A spring unit holds the two forearm rods of a robot together, and this part closes its barrel and ties it to a fork. The barrel is 22 mm outside with an M18 × 1 internal thread, 7.5 mm deep from its mouth; inside, the plunger's head stands 10 mm below the mouth and needs 4 mm of free travel toward it. The fork's flat back lies 2 mm beyond the mouth and has an M5 thread through 9 mm of metal. The pull is 185 N in service and about 340 N while a fitter spreads the rods. Splashes reach it, it swings with the arm, and 1,800 are made a year.

Pull runs from the barrel's thread through this part into the fork, so it is one turned piece with a thread at each end, in 7075 for low mass.

The M18 × 1 end is 6 mm long. That leaves exactly the 4 mm that the plunger needs. A 22 mm rim, 2 mm thick, seats on the barrel's mouth and fills the gap to the fork.

The M5 stud is 8.5 mm long, so it stays inside the fork's 9 mm. At its 3.88 mm root 340 N makes 29 MPa.

Two flats, 20 mm apart, are milled on the rim for a spanner. Both threads have a relief at the shoulder, so that the rim seats fully on either side.

The model, in FreeCAD:

```python
"""Barrel plug. Closes the barrel at z = 0; its stud goes into the fork."""

import FreeCAD as App
import Part
from FreeCAD import Vector

PITCH = {3: 0.5, 4: 0.7, 5: 0.8, 6: 1, 8: 1.25, 12: 1.75}
BARREL_D = 22
BARREL_END = 2
BARREL_THREAD = 18
PLUG_L = 6
SPANNER = 20
TIE_STUD = 8.5


def half_section(*points):
    """The section of a round piece about z, through (radius, z)."""
    corners = [Vector(r, 0, z) for r, z in points]
    return Part.Face(Part.makePolygon(corners + corners[:1]))


def stud_end(d, z, length, pitch=None):
    """The section of a threaded end that points down from a shoulder at z: relief, thread and chamfer."""
    depth = 0.7 * (pitch or PITCH[d])
    root, relief = d / 2 - depth, 1.6 if depth < 0.8 else 2.5
    return [(root, z), (root, z - relief), (d / 2, z - relief), (d / 2, z - length + depth), (root, z - length), (0, z - length)]


def spanner_flats(shape, top, length):
    flats = [
        Part.makeBox(SPANNER, BARREL_D, length, Vector(x - SPANNER / 2, -BARREL_D / 2, top - length))
        for x in (-SPANNER, SPANNER)
    ]
    return shape.cut(flats)


thread = [(r, -z) for r, z in reversed(stud_end(BARREL_THREAD, 0, PLUG_L, 1))]
section = half_section(*thread, (BARREL_D / 2, 0), (BARREL_D / 2, 1 - BARREL_END), (BARREL_D / 2 - 1, -BARREL_END), *stud_end(5, -BARREL_END, TIE_STUD))
plug = section.revolve(Vector(0, 0, 0), Vector(0, 0, 1), 360)
plug = spanner_flats(plug, 0, BARREL_END)

result = plug
Part.show(result)
```
